On one side of a robot's shoulder the cable harness loops past the joint, and a cover has to close this space. It comes off for service. Positions are from the joint's axis; depths from the arm's middle plane.

- Seat: flat, at depth 65 mm, running from 83 mm below the axis up and round the joint. At the lower end the casting has a step that closes the gap.
- Threads in the seat: M3, 63 mm below the axis and 35 mm to each side; four more on a 97 mm circle at 0°, 60°, 120° and 180°.
- Outside: flush with the painted casting, which at the seat is 61 mm in radius round the joint, and reaches depth 86 mm.
- Inside: the harness is about 10 mm thick, and its centre line reaches depth 75 mm. A stop pin's boss, 31 mm wide, stands up to 56 mm above the axis and reaches depth 70 mm; its two upper corners are cut off at 45°, 9 mm each way. The pin's head, 19 mm across and centred 44.5 mm above the axis, reaches depth 72 mm.

Hands may lean on it. IP40, white, 1,500 a year.

A crowned skin that has to meet a casting on all sides is a moulded shape, and 1,500 a year can carry a tool. White PC-ABS is tough enough for a leaning hand, and needs no paint.

The wall is 2 mm, which leaves the inside at depth 84 mm in the middle, for the harness, and at about 78 mm over the middle of the pin's head. Over the head's upper edge it is at 73.8 mm, which clears the head by 1.8 mm. The boss comes nearer: at the ends of its top edge it is 0.6 mm from the skin, measured square to it, and still 0.4 mm when the cover is pushed down by the play of its screw holes. The cover is a dish that opens straight toward the seat, so the two mould halves need no slides. Its lower end has no wall of its own: the casting's step closes it, with a 0.3 mm seam at the seat. That edge leans 1.5° for draft and the step does not, so the seam opens to 0.85 mm at depth 86 mm, which still keeps out the 1 mm wire of IP4X. The screw holes' play could add 0.2 mm and use up that margin, so the cover is pushed down toward the step while its screws are tightened.

Six screws hold it. Each sits at the bottom of a 6.4 mm well inside a 10 mm boss that reaches the seat, with a 2.5 mm floor under the head. The heads are thus out of the way, and tightening presses boss on metal instead of bending the skin. Wells and bosses taper by 1° to leave the mould.

The part in build123d (millimetres):

```python
"""Shoulder cable cover. z counts from the robot's foot, 345 mm below the joint's axis; x is the depth from the arm's middle plane."""

import math
from functools import cache
from typing import NamedTuple
from build123d import *

SHOULDER_HEIGHT = 345
J2_AT = (0, SHOULDER_HEIGHT)
SHOULDER_ROWS = ((176, 85, 85, 85, 85, 28, 28), (200, 85.5, 85, 85, 75, 28, 28), (226, 86, 83.5, 83.5, 60, 25, 26), (280, 86, 55, 55, 26, 19, 16),
                 (315, 86, 59, 59, 19, 17, 7), (345, 86, 64, 64, 18, 16, 5))
DRAFT = 1.5
COVER_WALL = 2
CLEARANCE = {2.5: 2.9, 3: 3.4, 4: 4.5, 5: 5.5, 6: 6.6, 8: 9, 10: 11}
WELL_D = 10
WELL_BORE = 6.4
WELL_FLOOR = 2.5
CHEEK_SPLIT = 65
CHEEK_COVER_END = {-1: 198, 1: 262}
J2_ADAPTER_PCD = 97
COVER_SCREW_ANGLES = (0, 60, 120, 180)


class Side(NamedTuple):
    """A face to work from: u and v lie in it, up points away from the metal."""
    origin: Vector
    u: Vector
    v: Vector
    up: Vector

    def at(self, u=0, v=0, w=0):
        return self.origin + self.u * u + self.v * v + self.up * w

    def raised(self, w):
        return self._replace(origin=self.at(w=w))

    def place(self, u=0, v=0, w=0):
        return Plane(self.at(u, v, w), x_dir=self.u, z_dir=self.up).location


def at_x(x=0, way=1):
    return Side(Vector(x, 0, 0), Vector(0, 1, 0), Vector(0, 0, 1), Vector(way, 0, 0))


def at_y(y=0, way=1):
    return Side(Vector(0, y, 0), Vector(1, 0, 0), Vector(0, 0, 1), Vector(0, way, 0))


def polar(r, angle, centre=(0, 0)):
    return centre[0] + r * math.cos(math.radians(angle)), centre[1] + r * math.sin(math.radians(angle))


def ring(pcd, angles, centre=(0, 0), first=0):
    """A bolt circle, by its angles or by their number."""
    return [polar(pcd / 2, a, centre) for a in ([first + 360 * k / angles for k in range(angles)] if isinstance(angles, int) else angles)]


def pair(pitch, centre=(0, 0)):
    return [(centre[0] + way * pitch / 2, centre[1]) for way in (-1, 1)]


def outline(side, corners, w=0):
    """A closed wire through corners (u, v) or (u, v, radius)."""
    points, bends = [side.at(*c[:2], w) for c in corners], []
    for k, (here, corner) in enumerate(zip(points, corners)):
        r = corner[2] if len(corner) > 2 else 0
        back, on = (points[k - 1] - here).normalized(), (points[(k + 1) % len(points)] - here).normalized()
        half = math.radians(back.get_angle(on)) / 2
        bends.append((here + back * (r / math.tan(half)), here + (back + on).normalized() * (r / math.sin(half) - r), here + on * (r / math.tan(half))) if r else (here,))
    edges = []
    for bend, following in zip(bends, bends[1:] + bends[:1]):
        if len(bend) > 1:
            edges.append(Edge.make_three_point_arc(*bend))
        if (following[0] - bend[-1]).length > 1e-6:
            edges.append(Edge.make_line(bend[-1], following[0]))
    return Wire(edges)


def prism(side, corners, w0, w1):
    return Solid.extrude(Face(outline(side, corners, w0)), side.up * (w1 - w0))


def rod(side, d, w0, w1, centre=(0, 0)):
    return Solid.make_cylinder(d / 2, abs(w1 - w0), Plane(side.at(*centre, min(w0, w1)), x_dir=side.u + side.v * 0.1, z_dir=side.up))


def cone(side, d0, d1, w0, w1, centre=(0, 0)):
    return Solid.make_cone(d0 / 2, d1 / 2, w1 - w0, Plane(side.at(*centre, w0), x_dir=side.u + side.v * 0.1, z_dir=side.up))


def half_section(z, wide, deep, corner, side_crown, face_crown, way):
    """Five tangent bows from one side, over the back (way 1) or the front, to the other."""
    s, f = math.radians(side_crown), math.radians(face_crown)
    cx = (wide - corner - math.tan(s / 2) * (deep - corner)) / (1 - math.tan(s / 2) * math.tan(f / 2))
    cy = deep - corner - math.tan(f / 2) * cx
    right = [(wide, 0, 0), *((*polar(corner, a, (cx, cy)), a) for a in (side_crown, 90 - face_crown))]
    marks = [(Vector(way * x, way * y, z), Vector(polar(way, a + 90)), a) for x, y, a in right + [(-x, y, 180 - a) for x, y, a in right[::-1]]]
    handles = [(q - p).length / 3 / math.cos(math.radians(b - a) / 4) ** 2 for (p, _, a), (q, _, b) in zip(marks, marks[1:])]
    return [Edge.make_bezier(p, p + out * h, q - on * h, q) for (p, out, _), (q, on, _), h in zip(marks, marks[1:], handles)]


class Skin(NamedTuple):
    """A link's outside: a loft through its rows, closed where it has a joint by turning the last section about that joint."""
    rows: tuple
    round_start: bool
    round_end: bool

    def slope(self, k, i):
        rates = [(b[i] - a[i]) / (b[0] - a[0]) for a, b in zip(self.rows, self.rows[1:])]
        before, after = [rates[0] * (not self.round_start), *rates, rates[-1] * (not self.round_end)][k:k + 2]
        return 2 * before * after / (before + after) if before * after > 0 else 0

    def row(self, z):
        k = min(sum(r[0] <= z for r in self.rows), len(self.rows) - 1) - 1
        a, b = self.rows[k:k + 2]
        h = b[0] - a[0]
        t = (z - a[0]) / h
        return [(1 - t) ** 2 * ((1 + 2 * t) * a[i] + t * h * self.slope(k, i)) + t * t * ((3 - 2 * t) * b[i] + (t - 1) * h * self.slope(k + 1, i)) for i in range(1, 7)]

    @cache
    def body(self, wall=0):
        z0, z1, halves = self.rows[0][0], self.rows[-1][0], []
        count = max(round((z1 - z0) / 16), 6)
        for z in (z0 + (z1 - z0) * k / count for k in range(count + 1)):
            wide, front, back, corner, *crowns = self.row(z)
            halves.append([half_section(z, wide - wall, deep - wall, max(corner - wall, 2), *crowns, way) for deep, way in ((back, 1), (front, -1))])
        faces = [f for f in Solid.make_loft([Wire(back + front) for back, front in halves]).faces() if f.geom_type != GeomType.PLANE]
        for (back, front), z, rounded, turn in ((halves[0], z0, self.round_start, -1), (halves[-1], z1, self.round_end, 1)):
            faces += [Face.revolve(e, 180, Axis((0, 0, z), (turn, 0, 0))) for e in back] if rounded else [Face(Wire(back + front))]
        return Solid(Shell(faces)).fix()


SHOULDER_SKIN = Skin(SHOULDER_ROWS, False, True)
Y = at_y()
CHEEK_RIM_SCREWS = {-1: pair(99, (0, 212)) + pair(70, (0, 282)), 1: pair(70, (0, 282))}
CHEEK_TOP_SCREWS = ring(J2_ADAPTER_PCD, COVER_SCREW_ANGLES, J2_AT)


class Moulding(NamedTuple):
    """A cover that stands on side: its body, less the room that the core forms and the wells that the cavity forms."""
    side: Side
    body: Solid
    room: Solid
    wells: list


def wells(side, points, floor):
    """The bosses and the bores of a cover's sunk screws."""
    flare = 60 * math.tan(math.radians(1))
    return ([cone(side, WELL_D, WELL_D + flare, 0, 30, p) for p in points],
            [cone(side, WELL_BORE, WELL_BORE + flare, floor, floor + 30, p).fuse(rod(side, CLEARANCE[3], 0, floor + 1, p)) for p in points])


def side_cover(skin, way, x, end, points):
    side = at_x(way * x, way)
    wedge = prism(Y, [(way * x, end), (way * (x + 40), end + 40 * math.tan(math.radians(DRAFT))), (way * (x + 40), 500), (way * x, 500)], -100, 100)
    bosses, bores = wells(side, points, WELL_FLOOR)
    return Moulding(side, skin.body() & wedge, (skin.body(COVER_WALL) & wedge).cut(*bosses), bores)


def cheek_cover(way):
    return side_cover(SHOULDER_SKIN, way, CHEEK_SPLIT, CHEEK_COVER_END[way], CHEEK_RIM_SCREWS[way] + CHEEK_TOP_SCREWS)


moulding = cheek_cover(1)

with BuildPart() as part:
    add(moulding.body)
    add([moulding.room, *moulding.wells], mode=Mode.SUBTRACT)

result = part.part
```
